The cold cylinder of a hot-air engine guides its piston, takes air from the frame and sheds heat. Datum: the frame's air port, with distances along the bore toward the crankshaft.

- Piston: hardened steel, 11.97 mm diameter, 15.4 long. Its crown travels between 3.6 and 19.6 mm from the datum.
- Frame: a flat face 9.5 mm from the bore axis, with a 2.5 mm port sealed by an O-ring 5.5 mm across.
- Two M3 x 30 screws, heads 5.5 mm across and 3 high, pass through this part 5.25 mm either side of the port, then through 9 mm of frame. They need at least 4.5 mm of thread beyond it.

Pressure swings by 0.3 bar; the metal reaches about 80 °C. The piston has no rings and little oil. Stay within 45 mm of the datum on the crank side and 25 mm round the axis. We build 3,000 a year.

Pressure hardly loads this part: 0.03 × 12/(2 × 3.5) = 0.05 MPa. Fit, heat and the air path shape it. I use brass C360, which conducts heat well and runs well against a steel piston.

The body is 24 mm across and 35 long, fine-bored to 12 mm for 0.03 mm clearance. The bore is 27.2 mm deep and ends 1 mm beyond the crown's last position, leaving 1 mm of metal before the screw holes. The mouth lies 29.8 mm from the port, so the skirt leaves the bore by 5.2 mm at the outer end; I accept that.

A 3 mm duct from the bore's floor meets a 2.5 mm hole from the milled flat. Counterbores seat the screw heads 16 mm from the flat, which leaves 30 - 16 - 9 = 5 mm of thread. Two grooves, 3 wide and 2 deep, add about a fifth to the curved outside surface.

CAD program (CadQuery, mm):

```python
"""Power cylinder. The mouth is at z = 0, and the flat faces +y.

The brief's datum, the air port, is at z = 29.8, and z runs away from the crankshaft.
"""

from math import radians, tan
import cadquery as cq

CLOSE_HOLE = 3.2  # ISO 273 fine: the two screws also line this cylinder up with the frame
EDGE = 0.3  # broken edge of turned pieces
SHAFT_X = -55.5
SCREW_X = 65
SCREW_PITCH = 10.5
PORT_D, DUCT_D = 2.5, 3  # air port
BODY_D, BODY_EDGE, GROOVE_W = 24, 0.6, 3
CYL_X, CYL_L, CYL_GROOVES, CYL_GROOVE_D = -20.3, 35, (8, 18), 20
CBORE_D = 6
FLAT, CBORE_SEAT, BORE, BORE_DEPTH = 9.5, 6.5, 12, 27.2
CYL_PORT = SHAFT_X + SCREW_X - CYL_X


def drilled(d, depth):
    """A blind hole down from z = 0 that ends in the drill's point."""
    return (
        cq.Workplane("XZ")
        .polyline([(0, 0), (0, -depth - d / 2 / tan(radians(59))), (d / 2, -depth), (d / 2, 0)])
        .close()
        .revolve(360, (0, 0, 0), (0, 1, 0))
    )


def ring(d, bore, width):
    """A plain ring that stands on z = 0."""
    return cq.Workplane("XY").circle(d / 2).circle(bore / 2).extrude(width)


def grooved_body(length, grooves, groove_d):
    groove = ring(BODY_D, groove_d, GROOVE_W)
    body = cq.Workplane("XY").circle(BODY_D / 2).extrude(length)
    body = body.faces("<Z or >Z").edges().chamfer(BODY_EDGE)
    for z in grooves:
        body = body.cut(groove.translate((0, 0, z)))
    return body


body = grooved_body(CYL_L, CYL_GROOVES, CYL_GROOVE_D)
axial = drilled(DUCT_D, CYL_PORT + DUCT_D / 2).rotate((0, 0, 0), (1, 0, 0), 180)
radial = drilled(PORT_D, FLAT).rotate((0, 0, 0), (1, 0, 0), -90).translate((0, FLAT, CYL_PORT))
beyond_flat = cq.Workplane("XZ", origin=(0, FLAT, 0)).rect(2 * BODY_D, 3 * CYL_L).extrude(-BODY_D)

cylinder = (
    body.cut(cq.Workplane("XY").circle(BORE / 2).extrude(BORE_DEPTH))
    .faces("<Z")
    .edges(cq.selectors.RadiusNthSelector(0))
    .chamfer(EDGE)
    .cut(beyond_flat)
    .cut(axial)
    .cut(radial)
)

result = (
    cylinder.copyWorkplane(cq.Workplane("XZ", origin=(0, -BODY_D / 2, CYL_PORT)))
    .pushPoints([(-SCREW_PITCH / 2, 0), (SCREW_PITCH / 2, 0)])
    .cboreHole(CLOSE_HOLE, CBORE_D, BODY_D / 2 - CBORE_SEAT)
)
```
